- Outer cover and outer support for one track of a mobile robot.
- Datum: axle height, mid-length; x toward the drive end, y up, mm.
- Four posts, 16 diameter, with M8 threads at (±72.5, 55) and (±72.5, -33).
- Road wheel axle, M8, at (0, -36); the wheel takes up to 290 N upward.
- Idler axle, 17 diameter, at (-186.75, 0). Its end lies within the plate and must slide 24.6 toward the drive and 25.3 away. It is clamped through a 28 washer.
- Drive end screw at (183, 0): a hex key must reach it with the plate on.
- Room: inside the track's tread, which runs at radius 99.5 round x 183 and x -186.75; the ground is 99.5 below the datum.
- Mud, stones and kerbs; the mass counts.
- 400 a year.

A flat plate does everything asked, so there is nothing to bend: 3 mm 5052 aluminium, laser-cut and powder-coated. In steel the same plate would weigh almost three times as much.

It is 534 x 164 mm with half-round ends. At the bottom that leaves 17.5 mm to the ground, so the tread meets a kerb first.

The idler's slot is 17.5 mm wide for the 17 mm axle, and the 28 mm washer still bears on both its edges. It is 79 mm long. Its outer end stops the axle after 25.3 mm, and its inner end leaves more than the 24.6 mm needed.

Five 9 mm holes take the M8 bolts with room for the posts' scatter. A 35 mm hole gives access to the drive's end screw. Two chevron cut-outs, 106 mm high, point to the drive end. Having no bends, one part serves both sides.

The model, in build123d:

```python
"""Side plate."""

from build123d import *

CLEAR = {3: 3.4, 4: 4.5, 6: 6.6, 8: 9, 10: 11}
DRIVE_Y = 183
ROAD_DROP = 36
POSTS = [(y, z) for y in (-72.5, 72.5) for z in (55, -33)]  # along the hull, and above the axles
PLATE_T = 3
PLATE_L = 534
PLATE_H = 164
ACCESS_D = 35
SLOT_Y, SLOT_L, SLOT_W = -181, 79, 17.5
CHEVRON_TIPS, CHEVRON_RUN, CHEVRON_RISE, CHEVRON_W = (-61, 95), 52, 53, 13

arm = [(-CHEVRON_RUN, CHEVRON_RISE), (-CHEVRON_RUN - CHEVRON_W, CHEVRON_RISE)]
with BuildPart() as plate:
    with BuildSketch():
        SlotOverall(PLATE_L, PLATE_H)
        with Locations((DRIVE_Y, 0)):
            Circle(ACCESS_D / 2, mode=Mode.SUBTRACT)
        with Locations((SLOT_Y, 0)):
            SlotOverall(SLOT_L, SLOT_W, mode=Mode.SUBTRACT)
        with Locations(*[(tip, 0) for tip in CHEVRON_TIPS]):
            Polygon((0, 0), *arm, (-CHEVRON_W, 0), *[(x, -y) for x, y in arm[::-1]], align=None, mode=Mode.SUBTRACT)
        with Locations(*POSTS, (0, -ROAD_DROP)):
            Circle(CLEAR[8] / 2, mode=Mode.SUBTRACT)
    extrude(amount=PLATE_T / 2, both=True)

result = plate.part
```
